This hatch closes the dry bay in the flat belly of a swimming robot, 1 m deep in fresh water; ten a year. Datum: bay centre, z up from the belly. The bay is 60 x 140 mm, corners R9, and its opening is 57 x 137 mm. The hull's seat is at z 5 in a recess of 81.8 x 161.8 mm, with a 2.5 mm cord in a 1.8 mm groove 1.6 mm outside the bay's outline. M2.5 threads: (±36.8, 0 and ±36), (±32.2, ±72.2), (0, ±76.8).

Three M8 fittings, heads 13.6 mm wide and 3.7 high, stand at (-17.5, -52) and (±9.5, 58), flush with the belly. A magnet key, 7 mm thick and 22 long with a knob 5.2 mm high and, 4 mm above the knob, an O-ring 8 mm wide that holds it in its bore, must reach up towards a reed contact over (10.5, -51.5), below a board at z 32.4, and be pulled by finger and thumb. Under the board a socket of 11.8 x 8.5 mm, centred at (0, -59), reaches down to z 16.9 with its plug. A padded battery of 37 x 72 x 19 mm sits at z 4.5, centred at (0, 3). A 5 x 25 x 17 mm charger stands on edge at (-23.2, -22).

The water presses with about 0.01 × 63 × 143 = 90 N, which is little. What matters is an even squeeze on the cord between screws. So the rim is the full 5 mm thick, and the web inside is 2.5 mm, which saves weight and leaves 2 mm for the battery's pads.

It is printed in PA12 powder; then the rim, the O-ring seats and the key's bore are milled, and it is sealed and painted. A low rib locates it in the hatch with 0.4 mm of play, and the countersunk heads lie 0.2 mm under the belly.

The fittings sit in wells 4 mm deep, with bosses up to z 8 for their nuts. The key's tower is blind, so it needs no seal: its bore ends under 1.3 mm of nylon. A slot beside the bore lets water past the key's ring, so the key goes home. Its knob stands in a dish of 32 x 17 mm, 5.5 mm deep, and doesn't stick out. A rib backs the charger.

The model, in build123d:

```python
"""Lid. The belly hatch: a stiff rim round a thin web, with the key's dish and the wells for charging socket, depth sensor and relief valve.
With stock, as it is printed before the seals' faces are machined.
The bay's centre lies at x 0, y 206 here; z is up from the belly"""

import functools
import math
from bisect import bisect
from itertools import accumulate
from build123d import *

SIDES = (-1, 1)  # left, right
LOW = (Align.CENTER, Align.CENTER, Align.MIN)
HIGH = (Align.CENTER, Align.CENTER, Align.MAX)
HULL_ROWS = [(87, 61, 4, 30, 3), (97, 61, 2, 33, 3), (124, 61, 0, 39, 2.6), (150, 61, 0, 42, 2.4), (200, 61, 0, 45, 2.3),
             (250, 61, 0, 46, 2.3), (284, 61, 0, 45, 2.3), (304, 58, 0, 42, 2.3), (320, 50, 2, 36, 2.3), (330, 40, 5, 29, 2.3)]
CHINE_Z, BELLY_FULLNESS, STERN_R = 12, 6, 6  # the flat belly
WALL = 1.3
THIN_WALL = 1.2
CLEAR_D, SINK_D = 2.9, 5.8  # for M2.5
BAY_Y, BAY_W, BAY_L, BAY_R = 206, 60, 140, 9
HATCH_LIP = 1.5
LID_T = 5
LID_WEB = 2.5
LID_PILOT = 2
LID_LAP = 10.5
LID_PLAY = 0.4
LID_SCREW_OUT, LID_SCREW_PITCH = 6.8, 36
CORNER_OUT = (BAY_R + LID_SCREW_OUT) * math.cos(math.radians(45)) - BAY_R
LID_SCREWS = ([(s * (BAY_W / 2 + LID_SCREW_OUT), BAY_Y + k * LID_SCREW_PITCH) for s in SIDES for k in (-1, 0, 1)]
              + [(s * (BAY_W / 2 + CORNER_OUT), BAY_Y + t * (BAY_L / 2 + CORNER_OUT)) for s in SIDES for t in SIDES]
              + [(0, BAY_Y + s * (BAY_L / 2 + LID_SCREW_OUT)) for s in SIDES])
CHARGE_AT, SENSOR_AT, VALVE_AT = (-17.5, 154), (-9.5, 264), (9.5, 264)
PORTS = (CHARGE_AT, SENSOR_AT, VALVE_AT)
PORT_THREAD = 8
PORT_BOSS_D = 17.4
PORT_TOP = 8
WELL_D = 14.4
WELL_DEPTH = 4
RING_SEAT_D = 11.8
RING_SEAT_DEPTH = 1.15
KEY_AT, DISH, DISH_R, DISH_WALL = (10.5, 154.5), (32, 17, 5.5), 8, 1.4
KEY_BORE, KEY_LEAD_IN, KEY_BLEED, KEY_BOSS, KEY_TOWER = 7.5, 0.6, (1.2, 0.6, 7), (12, 14), (10.4, 29.3)  # bleed: a slot that lets the water past the ring
CHARGER, CHARGER_X, CHARGER_Y = (5, 25, 17), -23.2, 184
RIB_T = 2


def section(x, y0, y1, z0, z1, n, mid, side):
    """The outline across X at x: y0 to y1 wide at height mid, z0 to z1 high, with fullness n (above, below). side keeps one half."""
    y, half, edges = (y0 + y1) / 2, (y1 - y0) / 2, []
    for high, power in zip((z1 - mid, z0 - mid), n):
        turns = [k * math.pi / 400 for k in range(401)]
        rise = [math.sin(t) ** (2 / power) if 0 < k < 400 else 0 for k, t in enumerate(turns)]
        fine = [Vector(x, y + half * math.copysign(abs(math.cos(t)) ** (2 / power), math.cos(t)), mid + high * r) for t, r in zip(turns, rise)]
        run = [0, *accumulate((b - a).length for a, b in zip(fine, fine[1:]))]
        spots = [(bisect(run, s := run[-1] * k / 16) - 1, s) for k in range(1, 16)]
        points = [fine[0], *(fine[i] + (fine[i + 1] - fine[i]) * ((s - run[i]) / (run[i + 1] - run[i])) for i, s in spots), fine[-1]]
        ways = [Vector(0, 0, way * high).normalized() * (run[-1] / 16) for way in (1, -1)]
        edges.append(Edge.make_spline(points, ways, parameters=list(range(17)), scale=False))
    return Wire([edges[side < 0], Edge.make_line((x, y0, mid), (x, y1, mid))] if side else edges)


def rounded(row, radius):
    """Rows that close an end with an edge of this radius."""
    x, y0, y1, z0, z1, n, mid = row
    steps = [(radius * (1 - math.sqrt(1 - f * f)), abs(radius) * (1 - f)) for f in (0.2, 0.4, 0.6, 0.8, 0.93, 1)]
    return [(x + dx, y0 + edge, y1 - edge, z0 + edge, z1 - edge, n, mid) for dx, edge in steps]


def even(flat, count=36):
    """Rows at even steps, on curves that pass through the given ones and never overshoot them."""
    steps = [math.hypot(b[0] - a[0], max(abs(v - u) for u, v in zip(a[1:5], b[1:5]))) for a, b in zip(flat, flat[1:])]
    rates = [[(v - u) / h for u, v in zip(a, b)] for a, b, h in zip(flat, flat[1:], steps)]
    slopes = [rates[0], *([2 * p * q / (p + q) if p * q > 0 else 0 for p, q in zip(a, b)] for a, b in zip(rates, rates[1:])), rates[-1]]
    out = []
    for i in range(count):
        s, k = i * sum(steps) / (count - 1), 0
        while k < len(steps) - 1 and s > steps[k]:
            s, k = s - steps[k], k + 1
        t, h = s / steps[k], steps[k]
        out.append([(1 + 2 * t) * (1 - t) ** 2 * a + t * (1 - t) ** 2 * h * p + t * t * (3 - 2 * t) * b + t * t * (t - 1) * h * q
                    for a, b, p, q in zip(flat[k], flat[k + 1], slopes[k], slopes[k + 1])])
    return out


def body(rows, wall, start, end, side=0, at=Plane.XY):
    """A smooth solid along X through rows, its ends rounded by start and end. With wall, the room inside it."""
    rows = [(x, y0 + wall, y1 - wall, z0 + wall, z1 - wall, n, mid) for x, y0, y1, z0, z1, n, mid in rows]
    first, last = (rows[0][0] + wall, *rows[0][1:]), (rows[-1][0] - wall, *rows[-1][1:])
    rows = [*rounded(first, start - wall), *rows[1:-1], *(rounded(last, wall - end)[::-1] if end else [last])]
    rows = even([(*r[:5], *r[5], r[6]) for r in rows])
    return Solid.make_loft([at * section(*r[:5], r[5:7], r[7] - side * bool(wall), side) for r in rows])


@functools.cache
def hull_skin(wall=0):
    rows = [(y, -half, half, belly, back, (n, BELLY_FULLNESS), CHINE_Z) for y, half, belly, back, n in HULL_ROWS]
    return body(rows, wall, STERN_R, 0, at=Plane((0, 0, 0), x_dir=(0, 1, 0), z_dir=(0, 0, 1)))


def bay_outline(out, z, band=0):
    """The dry bay's outline, grown by out, at height z; with band, a ring of that width about it."""
    with BuildSketch(Plane.XY.offset(z)) as outline:
        with Locations((0, BAY_Y)):
            RectangleRounded(BAY_W + 2 * out + band, BAY_L + 2 * out + band, BAY_R + out + band / 2)
            if band:
                RectangleRounded(BAY_W + 2 * out - band, BAY_L + 2 * out - band, BAY_R + out - band / 2, mode=Mode.SUBTRACT)
    return outline.sketch


def facing(origin, way, x_dir=None):
    """A place whose Z points this way."""
    return Location(Plane(origin, x_dir=x_dir, z_dir=way))


def countersunk(depth):
    """A hole for an ISO 10642 M2.5 screw, from the current place inward."""
    Cylinder(CLEAR_D / 2, depth, align=HIGH, mode=Mode.SUBTRACT)
    Cylinder(SINK_D / 2, 2, align=LOW, mode=Mode.SUBTRACT)
    Cone(CLEAR_D / 2, SINK_D / 2, (SINK_D - CLEAR_D) / 2, align=HIGH, mode=Mode.SUBTRACT)


DOWN = (0, 0, -1)
SINK_IN = 0.2  # countersunk heads lie this far under a printed face
stock = 0

dish_w, dish_l, dish_depth = DISH
bore = KEY_BORE / 2 - stock
with BuildPart() as lid:
    extrude(bay_outline(LID_LAP, -1), 1 + LID_T + stock)
    add(hull_skin(), mode=Mode.INTERSECT)
    extrude(bay_outline(-HATCH_LIP - LID_PLAY, LID_T), LID_PILOT)
    extrude(bay_outline(-HATCH_LIP - LID_PLAY - THIN_WALL, LID_WEB), LID_T + LID_PILOT, mode=Mode.SUBTRACT)
    with Locations((CHARGER_X - CHARGER[0] / 2, CHARGER_Y, LID_WEB)):  # the charger's rest
        Box(RIB_T, CHARGER[1], CHARGER[2] / 2, align=(Align.MAX, Align.CENTER, Align.MIN))
    with Locations(*[(x, y, LID_WEB) for x, y in PORTS]):
        Cylinder(PORT_BOSS_D / 2, PORT_TOP - LID_WEB, align=LOW)
    with BuildSketch(Plane((*KEY_AT, LID_WEB))):
        RectangleRounded(dish_w + 2 * DISH_WALL, dish_l + 2 * DISH_WALL, DISH_R + DISH_WALL)
    extrude(amount=dish_depth + DISH_WALL - LID_WEB)
    with Locations((*KEY_AT, dish_depth)):
        for d, top in (KEY_BOSS, KEY_TOWER):
            Cylinder(d / 2, top - dish_depth, align=LOW)
    with Locations(*[(x, y, WELL_DEPTH - stock) for x, y in PORTS]):
        Cylinder(WELL_D / 2, WELL_DEPTH + 1, align=HIGH, mode=Mode.SUBTRACT)
        Cylinder(RING_SEAT_D / 2 - stock, RING_SEAT_DEPTH, align=LOW, mode=Mode.SUBTRACT)
        Cylinder((PORT_THREAD + LID_PLAY) / 2, PORT_TOP, align=LOW, mode=Mode.SUBTRACT)
    with BuildSketch(Plane((*KEY_AT, -1))):
        RectangleRounded(dish_w, dish_l, DISH_R)
    extrude(amount=1 + dish_depth, mode=Mode.SUBTRACT)
    with Locations((*KEY_AT, dish_depth)):  # blind: the key's tower is open to the water only
        Cylinder(bore, KEY_TOWER[1] - dish_depth - WALL, align=LOW, mode=Mode.SUBTRACT)
        Cone(KEY_BORE / 2 + KEY_LEAD_IN, bore, 2 * KEY_LEAD_IN, align=LOW, mode=Mode.SUBTRACT)
        Box(KEY_BLEED[0], KEY_BORE / 2 + KEY_BLEED[1], KEY_BLEED[2], align=(Align.CENTER, Align.MIN, Align.MIN), mode=Mode.SUBTRACT)
    with Locations(*[facing((x, y, SINK_IN), DOWN) for x, y in LID_SCREWS]):
        countersunk(LID_T + stock)

result = lid.part
```
